The loaded cabin of a delivery robot is lowered onto its base and bolted down. Two supports, 300 mm apart, must guide it into place and then help to carry it.

Measured upward from the top of the base's deck:

- The deck is 3 mm thick; an M6 × 16 screw comes up through it on the support's axis.
- The cabin's floor plate has its underside at 119 mm. It is 3 mm thick, with a 6.3 mm hole on the same axis.
- Two covers in between leave a round passage of 17 mm.
- Worst load: 600 N downward on one support, when someone leans on an open door of the full cabin.
- The fitter lowers the cabin by hand and cannot see the holes well.

Indoors. 3,000 a year.

Support and guide become one post: a shoulder that carries and a pin that finds the hole. I saw it from 13 mm hexagon bar in 6061 and turn the ends. The hexagon measures 15 mm over its corners, so it passes the 17 mm opening, and a spanner can hold it while the screw is tightened from below.

The body is 119 mm long, so the floor plate rests on its shoulder. At the tapped end about 118 mm² remain, and 600 N gives 5 N/mm². Strength does not set the size; room for the thread and a shoulder round the pin do.

The pin is 6 mm thick and 7 long, with a 1 mm chamfer. It has 0.15 mm of room on each side in the hole and stands 4 mm above the plate, so it catches before the weight comes down.

The foot has 15 mm of M6 thread, and the screw reaches 13 mm into it.

CAD program (CadQuery, mm):

```python
"""Waist post."""

import math
import cadquery as cq

FLOOR_Z = 316.5  # lowest door seam, and the middle of the cabin's floor plate
PITCHES = {3: 0.5, 4: 0.7, 5: 0.8, 6: 1}
LEAD_IN = 0.5
DECK_Z = 193
DECK_T = 3
DECK_TOP = DECK_Z + DECK_T
POST_AF = 13
POST_TAP = 15
DOWEL_D = 6
DOWEL_L = 7
DECKING = 3


def slope(degrees):
    return math.tan(math.radians(degrees))


def blind_threads(body, places, d, depth):
    """Tapped holes that run along -z of each place, drilled four pitches deeper."""
    core, deep = (d - PITCHES[d]) / 2, depth + 4 * PITCHES[d]
    hole = (
        cq.Workplane("XZ")
        .polyline([(0, 0), (d / 2, 0), (d / 2, -depth), (core, -depth), (core, -deep), (0, -deep - core * slope(31))])
        .close()
        .revolve(360, (0, 0), (0, 1))
    )
    for place in places:
        body = body.cut(cq.Workplane(obj=hole.val().moved(place)))
    return body


WAIST_POST_L = FLOOR_Z - DECKING / 2 - DECK_TOP


def make_waist_post():
    post = (
        cq.Workplane("XY")
        .polygon(6, POST_AF / math.cos(math.radians(30)))
        .extrude(WAIST_POST_L)
    )
    dowel = (
        cq.Workplane("XY", origin=(0, 0, WAIST_POST_L))
        .circle(DOWEL_D / 2)
        .extrude(DOWEL_L)
        .faces(">Z")
        .edges()
        .chamfer(2 * LEAD_IN)
    )
    return blind_threads(post.union(dowel), [cq.Location((0, 0, 0), (1, 0, 0), 180)], 6, POST_TAP)


result = make_waist_post()
```
